This is the floor frame of a 40 kg wheeled robot for indoor use; 60 are needed a year. Positions are x across and y backward from the middle of the drive axle, with heights from the floor.

Four castors, 70 high, bolt on from below at (±115, -158) and (±115, 197), each with M6 on 48 × 26. On top stand two 20 mm square hinge bars, their axes 52 high, with M6 at (±52, ±40); spring screws M6 at (±138, ±56); a column foot 58 × 110 about (0, -28) with M8 at (±16, -70) and (±16, 14); posts with M8 at (±115, ±129); and a battery tray with M5 at (±77, 134) and (±77, 166). A guide sensor hangs from M4 at (±32, -150).

Four M18 floor sensors sit at (±62, -212, 89), aimed 30° outward from ahead and 50° from plumb, and at (±171, -140, 83), aimed sideways and 30° from plumb. A key must reach the hinge bars' ends. Tipping puts all 400 N on one castor pair.

The hinge axis at 52 mm puts the plate's top at 42 mm, while the castors want its underside at 70 mm. One sheet with a step up at each end, at y = ±110, meets both without brackets.

I take 4 mm S235, laser-cut and folded, then powder-coated. Left sharp, the plate's cut edges can cut a hand that reaches under for a castor, and powder thins on them. So they are broken by 0.3 × 45° on both faces of the flat blank, all but the clinch nuts' holes, which need their full edge to grip. The model leaves the break off the sensors' tabs and holes and the key holes, but the blank gets it there too. With all 400 N on the rear castors, the section behind the column foot sees 400 × 170 = 68 N m. Over 300 mm of width that is 85 MPa, about a third of yield.

The floor sensors get tabs 36 mm wide, bent up from the same sheet by 50 and 30 degrees, so the folds set the beams' angles. The toe's edges are cut square to those beams. The castor holes are 8.7 mm for clinch nuts, so a castor comes off from below with one tool. An 8 mm hole in each riser, in line with each hinge axis, lets the key through.

The model, in FreeCAD:

```python
"""Chassis plate."""

import math
import FreeCAD as App
import Part
from FreeCAD import Vector

TRACK = 400
NECK_Y = -28
TOE_REACH = 324
CASTOR_H = 70  # total height, floor to plate top
CASTOR_HX = 48  # bolt holes apart, across
CASTOR_HY = 26  # bolt holes apart, along
PLATE_T = 4
EDGE_BREAK = 0.3  # x 45 degrees, on both faces of the flat blank; not drawn on the sensors' tabs and holes and the key holes, which get it too
CHASSIS_Z = 38
CHASSIS_TOP = CHASSIS_Z + PLATE_T
CHASSIS_HALF, CHASSIS_FRONT, CHASSIS_REAR, CHASSIS_CORNER = 150, -184, 226, (100, 219)
STEP_Y, SHELF_TOP, KEY_HOLE = 110, CASTOR_H + PLATE_T, 8
CASTOR_X, CASTOR_YS = 115, (-158, 197)
FLOOR_TABS = [(54, -197, 30, 50), (CHASSIS_HALF, -140, 90, 30)]  # the middle of a tab's root, its bearing from straight ahead, and the beam's angle from plumb
FLOOR_SENSOR = (18, 45)
FLOOR_TAB_W = 36
FLOOR_TAB_HOLE = 22
GUIDE_Y = -150
GUIDE_SCREW_X = 32
CLINCH = {4: (5.4, 7.9, 2), 6: (8.7, 11, 4)}  # self-clinching nuts: hole, body, height
BAR = 20  # square bar of the posts and the hinge bars
HINGE_X = 52
HINGE_Z = CHASSIS_TOP + BAR / 2
HINGE_SCREW_Y = 40
SPRING_X = 138
SPRING_Y = 56
POSTS = [(x, y) for x in (-CASTOR_X, CASTOR_X) for y in (-129, 129)]
TRAY_SCREW_X = 77
TRAY_SCREW_YS = (134, 166)
FOOT_SCREWS = [(x, NECK_Y + y) for x in (-16, 16) for y in (-42, 42)]


def tan(degrees):
    return math.tan(math.radians(degrees))


def polar(r, degrees):
    return r * math.cos(math.radians(degrees)), r * math.sin(math.radians(degrees))


def rod(d, start, end):
    start, end = Vector(*start), Vector(*end)
    return Part.makeCylinder(d / 2, (end - start).Length, start, end - start)


def grid(x, y):
    """The corners of a rectangle about the origin."""
    return [(i * x / 2, j * y / 2) for i in (-1, 1) for j in (-1, 1)]


def shifted(points, x, y):
    return [(x + u, y + v) for u, v in points]


def holes(d, points):
    """Upright cutters for round holes."""
    return [rod(d, (x, y, 0), (x, y, SHELF_TOP + 1)) for x, y in points]


def bent_strip(t, *points):
    """The section of a sheet bent along a centre line, with inside radii of one thickness."""
    points = [Vector(x, y, 0) for x, y in points]
    ways = [(b - a).normalize() for a, b in zip(points, points[1:])]
    up = Vector(0, 0, 1)
    sides, ends = [], []
    for side in (-1, 1):
        curves = []
        start = points[0] + up.cross(ways[0]) * (side * t / 2)
        end = points[-1] + up.cross(ways[-1]) * (side * t / 2)
        ends.append((start, end))
        for p, a, b in zip(points[1:-1], ways, ways[1:]):
            turn = math.copysign(1, a.cross(b).z)
            setback = 1.5 * t * math.tan(a.getAngle(b) / 2)
            centre = p - a * setback + up.cross(a) * (turn * 1.5 * t)
            r = 1.5 * t - turn * side * t / 2
            first = centre - up.cross(a) * (turn * r)
            middle = centre + (p - centre).normalize() * r
            last = centre - up.cross(b) * (turn * r)
            curves += [Part.LineSegment(start, first), Part.Arc(first, middle, last)]
            start = last
        curves.append(Part.LineSegment(start, end))
        sides.append(curves)
    right, left = sides
    near, far = [Part.LineSegment(a, b) for a, b in zip(*ends)]
    return Part.Face(Part.Wire([c.toShape() for c in [*right, far, *left[::-1], near]]))


def extrude_both(face, amount):
    """Extrudes a face in the XY plane by an amount each way."""
    return face.translated(Vector(0, 0, -amount)).extrude(Vector(0, 0, 2 * amount))


def both_sides(points):
    return [(side * x, y) for side in (1, -1) for x, y in points]


HINGE_SCREWS = both_sides([(HINGE_X, y) for y in (-HINGE_SCREW_Y, HINGE_SCREW_Y)])
SPRINGS = both_sides([(SPRING_X, y) for y in (-SPRING_Y, SPRING_Y)])
CASTOR_SPOTS = both_sides([(CASTOR_X, y) for y in CASTOR_YS])
CASTOR_SCREWS = [screw for spot in CASTOR_SPOTS for screw in shifted(grid(CASTOR_HX, CASTOR_HY), *spot)]
GUIDE_SCREWS = both_sides([(GUIDE_SCREW_X, GUIDE_Y)])
TRAY_SCREWS = both_sides([(TRAY_SCREW_X, y) for y in TRAY_SCREW_YS])


def floor_tab_roots():
    """Where the floor sensors' tabs leave the plate, at half its thickness: x points outward and y up. Left toe, left side, right toe, right side."""
    up = Vector(0, 0, 1)
    ways = [(side * x, y, Vector(*polar(1, side * bearing - 90), 0), tilt) for side in (1, -1) for x, y, bearing, tilt in FLOOR_TABS]
    return [(App.Placement(Vector(x, y, CASTOR_H + PLATE_T / 2), App.Rotation(way, up, way.cross(up), "ZXY")), tilt) for x, y, way, tilt in ways]


def tab_point(tilt, along):
    """A point on a tab's centre line, along from the corner of its bend."""
    return Vector(1.5 * PLATE_T * tan(tilt / 2), 0, 0) + Vector(*polar(along, tilt), 0)


def floor_sensor_planes():
    """In the middle of the tabs' holes; the beams run along -z."""
    return [root * App.Placement(tab_point(tilt, FLOOR_TAB_HOLE), App.Rotation(Vector(0, 0, 1), Vector(*polar(1, tilt), 0), Vector(*polar(1, tilt + 90), 0), "ZXY")) for root, tilt in floor_tab_roots()]


def floor_tab(root, tilt):
    bend, end = [tab_point(tilt, along) for along in (0, FLOOR_TAB_HOLE + FLOOR_TAB_W / 2 - 2)]
    strip = bent_strip(PLATE_T, (-1, 0), (bend.x, bend.y), (end.x, end.y))
    tab = extrude_both(strip, FLOOR_TAB_W / 2).transformed(root.toMatrix())
    return tab.makeFillet(5, [e for e in tab.Edges if abs(e.Length - PLATE_T) < 0.01 and e.CenterOfMass.z > SHELF_TOP + 10])


low, high = CHASSIS_Z + PLATE_T / 2, CASTOR_H + PLATE_T / 2
toe_x, toe_y, bearing, _ = FLOOR_TABS[0]
toe = [(toe_x + (y - toe_y) / tan(bearing), y) for y in (2 * toe_y - CHASSIS_FRONT, CHASSIS_FRONT)]
side = [*toe, (CHASSIS_HALF, CHASSIS_FRONT), (CHASSIS_HALF, CHASSIS_CORNER[1]), (CHASSIS_CORNER[0], CHASSIS_REAR)]

strip = bent_strip(PLATE_T, (-TOE_REACH, high), (-STEP_Y, high), (-STEP_Y, low), (STEP_Y, low), (STEP_Y, high), (TOE_REACH, high))
yz = App.Placement(Vector(0, 0, 0), App.Rotation(Vector(0, 1, 0), Vector(0, 0, 1), Vector(1, 0, 0), "ZXY"))
plate = extrude_both(strip, TRACK / 2).transformed(yz.toMatrix())

corners = [Vector(x, y, 0) for x, y in side + [(-x, y) for x, y in side[::-1]]]
outline = Part.Face(Part.makePolygon(corners + corners[:1])).extrude(Vector(0, 0, SHELF_TOP + 1))
outline = outline.makeFillet(10, [e for e in outline.Edges if e.BoundBox.ZLength > SHELF_TOP])
plate = plate.common(outline)
plate = plate.cut(
    holes(9, POSTS + FOOT_SCREWS)
    + holes(6.6, HINGE_SCREWS + SPRINGS)
    + holes(CLINCH[6][0], CASTOR_SCREWS)
    + holes(5.5, TRAY_SCREWS)
    + holes(4.5, GUIDE_SCREWS)
)

cut_edges = [e for face in plate.Faces if face.BoundBox.ZLength < 0.01 for e in face.Edges if abs(abs(e.CenterOfMass.y) - STEP_Y) > 10]  # without the bend lines
plate = plate.makeChamfer(EDGE_BREAK, [e for e in cut_edges if abs(e.Length - math.pi * CLINCH[6][0]) > 0.01])  # the clinch nuts' holes keep their full edge

plate = plate.fuse([floor_tab(*root) for root in floor_tab_roots()]).removeSplitter()
plate = plate.cut([Part.makeCylinder(FLOOR_SENSOR[0] / 2 + 0.15, 2 * PLATE_T, Vector(0, 0, -PLATE_T)).transformed(plane.toMatrix()) for plane in floor_sensor_planes()])
plate = plate.cut([rod(KEY_HOLE, (x, -STEP_Y - PLATE_T, HINGE_Z), (x, STEP_Y + PLATE_T, HINGE_Z)) for x in (-HINGE_X, HINGE_X)])  # a key reaches the pivot screws

result = plate
Part.show(result)
```
